Could you draw the shaft of a small brushless rotor, 4,500 rpm, 0.214 Nm at peak? Distances start at the gear end.

A hardened pinion seats against the end at 0; its knurled stub, 3.03 mm thick and 7 long, goes into the shaft. Two ball bearings of 5 mm bore sit from 9.5 to 13.5 and from 47.5 to 51.5. The magnet core, from 19 to 43, has a 7 mm bore with a flat 0.5 deep and is bonded on. It must be stopped at 19. A steel holder of 4 mm bore is pressed on from 52.5 to 55, then a sensor ring magnet from 55 to 57, also 4 mm with a flat 0.5 deep.

The two flats must line up, because they set the motor's timing. 10,000 a year, dry and warm.

The load is slight, so accuracy decides. C45 bar is turned from both ends, and both bearing seats are ground to 5.005 mm in one holding, so that they share an axis.

The pinion's socket is 3 mm wide and 8 mm deep. It ends before the bearing seat begins at 9 mm, so pressing in the stub doesn't swell the seat. The wall round it is 0.95 mm, and peak torque puts about 11 MPa of shear in it. Up to there the shaft is 4.9 mm, and the bearing slides over it freely.

The middle is 6.96 mm, which leaves 0.04 mm for glue, with an 8 mm collar that stops the core at 19 mm. The holder's seat is 4.03 mm, a press fit, and the tail 3.96 mm. Both flats are milled in one set-up, so the timing comes from the machine and not from the fitter.

CAD program (FreeCAD, mm):

```python
"""Rotor shaft."""

import math
import FreeCAD as App
import Part
from FreeCAD import Vector

EDGE, LEAD = 0.3, 0.5  # edge break and lead-in chamfer
PRESS = 0.03
BOND = 0.04
SHAFT_FIT = 0.005
STUB_D = {1: 3, 2: 5, 3: 7}
ROTOR_BEARING, FRONT_BEARING_AT, REAR_BEARING_AT = (5, 13, 4), 77.5, 115.5  # 695-ZZ
STACK_AT = 87
ROTOR_AT, ROTOR_D, ROTOR_COLLAR_D, ROTOR_COLLAR_L, ROTOR_RELIEF, SOCKET_DEPTH = 68, 7, 8, 1.5, 0.1, 8
HOLDER_AT = 120.5
HOLDER_BORE = 4
HOLDER_L = 2.5
SENSOR_MAGNET = (4, 14, 2)
CLOCK_DEPTH = 0.5  # two flats in line on the rotor shaft clock the core and the sensor magnet; a pole of each begins at the flat
SENSOR_AT = HOLDER_AT + HOLDER_L


def chamfered(corners):
    """Corners (diameter, z), or (diameter, z, chamfer), as plain points."""
    points = []
    for k, (d, z, *size) in enumerate(corners):
        for other in (corners[k - 1], corners[(k + 1) % len(corners)]) if size else ():
            share = size[0] / math.hypot((other[0] - d) / 2, other[1] - z)
            points.append((d + (other[0] - d) * share, z + (other[1] - z) * share))
        if not size:
            points.append((d, z))
    return points


def half_section(*corners):
    points = [Vector(d / 2, 0, z) for d, z in chamfered(corners)]
    return Part.Face(Part.makePolygon(points + points[:1]))


def sunk_hole(d, depth, sink=EDGE):
    """A hole down from z = 0, with a chamfered mouth."""
    section = half_section((0, 0), (d + 2 * sink, 0), (d, -sink), (d, -depth), (0, -depth))
    return section.revolve(Vector(0, 0, 0), Vector(0, 0, 1), 360)


def rotor_shaft_corners():
    """From the pinion's end to the sensor's end; z = 0 at the pinion's end."""
    seat, free, body, tail = ROTOR_BEARING[0] + SHAFT_FIT, ROTOR_BEARING[0] - ROTOR_RELIEF, ROTOR_D - BOND, SENSOR_MAGNET[0] - BOND
    stations = [
        (free, ROTOR_AT, EDGE), (free, FRONT_BEARING_AT - 1), (seat, FRONT_BEARING_AT - LEAD), (seat, FRONT_BEARING_AT + ROTOR_BEARING[2]),
        (body, FRONT_BEARING_AT + ROTOR_BEARING[2]), (body, STACK_AT - ROTOR_COLLAR_L), (ROTOR_COLLAR_D, STACK_AT - ROTOR_COLLAR_L), (ROTOR_COLLAR_D, STACK_AT),
        (body, STACK_AT), (body, REAR_BEARING_AT, EDGE), (seat, REAR_BEARING_AT), (seat, HOLDER_AT - LEAD), (free, HOLDER_AT),
        (HOLDER_BORE + PRESS, HOLDER_AT), (HOLDER_BORE + PRESS, SENSOR_AT - EDGE), (tail, SENSOR_AT), (tail, SENSOR_AT + SENSOR_MAGNET[2], 0.2)]
    return [(d, at - ROTOR_AT, *size) for d, at, *size in stations]


ROTOR_FLATS = [((d - BOND) / 2 - CLOCK_DEPTH, at - ROTOR_AT) for d, at in ((ROTOR_D, STACK_AT), (SENSOR_MAGNET[0], SENSOR_AT))]

corners = rotor_shaft_corners()
shaft = half_section((0, 0), *corners, (0, corners[-1][1])).revolve(Vector(0, 0, 0), Vector(0, 0, 1), 360)
for x, z in ROTOR_FLATS:
    shaft = shaft.cut(Part.makeBox(ROTOR_D, ROTOR_D, corners[-1][1], Vector(x, -ROTOR_D / 2, z)))
socket = sunk_hole(STUB_D[1], SOCKET_DEPTH, 0.2)
socket.rotate(Vector(0, 0, 0), Vector(1, 0, 0), 180)
shaft = shaft.cut(socket)

result = shaft
Part.show(result)
```
